- Keeps an actuator's nut from turning along its 150 mm stroke, and carries the rod's bush.
- Datum: the bush's shoulder, on the tube's front end; distances backward.
- Nut: body 27 mm across; four fins at 45°, 3 wide, 31.2 over the tips. Its rear face runs from 191.3 to 41.3, its front from 171.3 to 21.3, and 3 mm on if a switch fails.
- Below, between two fins, a lug 4 wide reaches 24.5 mm from the axis. The tube is slid on over the nut from the front.
- Bush: male M30 x 1.5, 10 mm long.
- Housing: cradles of 35.4 mm bore at 152, 105 and 38; on each side a key 2.2 wide, its top 16.5 mm from the axis.
- A turning gear ends at 195.
- Torque 7.4 N m, no thrust. Greased inside. 20,000 a year.

Tracks and keyways run the whole length, so an extrusion gives them for nothing; 20,000 a year pays for the die. 6063-T6 extrudes cleanly into thin sections.

The bore is 28.4 mm. Four tracks, 3.4 wide, go out to 31.8 and leave 0.2 mm beside each fin. The nut's torque puts about 120 N on each. Two keyways, 2.6 wide, pass it to the housing.

A round 35 mm tube would be thick where nothing happens. I flute the outside to 32.6 mm and leave lands only over the tracks and beside the keyways. The wall is then 2.1 mm between the lands and 1.6 behind the tracks, and the lands still sit in the cradles.

The tube is 193 mm long, so its rear end clears the gear by 2. The lug's slot is 8 mm wide and open at the rear, as the tube must pass over the lug. It ends 14.5 mm from the front, beyond the overtravel. The bush's thread ends 11 mm in.

The part in CadQuery (millimetres):

```python
"""Guide tube. z runs forward from its rear end, and y up; the brief's datum is at z = 193.

TUBE_X, TUBE_END, TRIP_SLOT_END and BUSH_X are places along the actuator, forward too, with the brief's datum at 270.
"""

import cadquery as cq

RUN_OUT = 2.5
FINS = 4
TUBE_X, TUBE_END, TUBE_D, TUBE_BORE, TUBE_THREAD = 77, 270, 35, 28.4, 30
TRACK_W, TRACK_R, KEYWAY_W, KEYWAY_R, LAND_W = 3.4, 15.9, 2.6, 16.3, 1.8
TRIP_SLOT_W, TRIP_SLOT_END = 8, 255.5
BUSH_X = 260

TUBE_L = TUBE_END - TUBE_X
TUBE_THREAD_L = TUBE_END - BUSH_X + 1


def fluted(outer, root, width, count, start=0):
    """A round bar with an even count of straight-sided lobes."""
    envelope = cq.Workplane("XY").circle(outer / 2).extrude(TUBE_L)
    body = cq.Workplane("XY").circle(root / 2).extrude(TUBE_L)
    for i in range(count // 2):
        lobes = (
            cq.Workplane("XY")
            .transformed(rotate=(0, 0, start + i * 360 / count))
            .rect(2 * outer, width)
            .extrude(TUBE_L)
            .intersect(envelope)
        )
        body = body.union(lobes)
    return body


# Fluted outside, with lands over the nut's tracks and beside the keyways.
tube = fluted(TUBE_D, 2 * KEYWAY_R, TRACK_W + 2 * LAND_W, FINS, 45).union(
    fluted(TUBE_D, 2 * KEYWAY_R, KEYWAY_W + 2 * LAND_W, 2)
)
tube = tube.cut(fluted(2 * TRACK_R, TUBE_BORE, TRACK_W, FINS, 45))

keyways = (
    cq.Workplane("XY")
    .polarArray(KEYWAY_R + KEYWAY_W / 2, 0, 360, 2)
    .rect(KEYWAY_W, KEYWAY_W)
    .extrude(TUBE_L)
    .edges("|Z")
    .fillet(0.4)
)
tube = tube.cut(keyways)

thread = cq.Workplane("XY", origin=(0, 0, TUBE_L - TUBE_THREAD_L)).circle(TUBE_THREAD / 2).extrude(TUBE_THREAD_L)
run_out = cq.Workplane("XY", origin=(0, 0, TUBE_L - RUN_OUT)).circle((TUBE_THREAD + 0.2) / 2).extrude(RUN_OUT)
tube = tube.cut(thread).cut(run_out)

# the trip lug's way, open at the rear
trip_slot = cq.Workplane("XZ").slot2D(2 * (TRIP_SLOT_END - TUBE_X), TRIP_SLOT_W, 90).extrude(TUBE_D)

result = tube.cut(trip_slot)
```
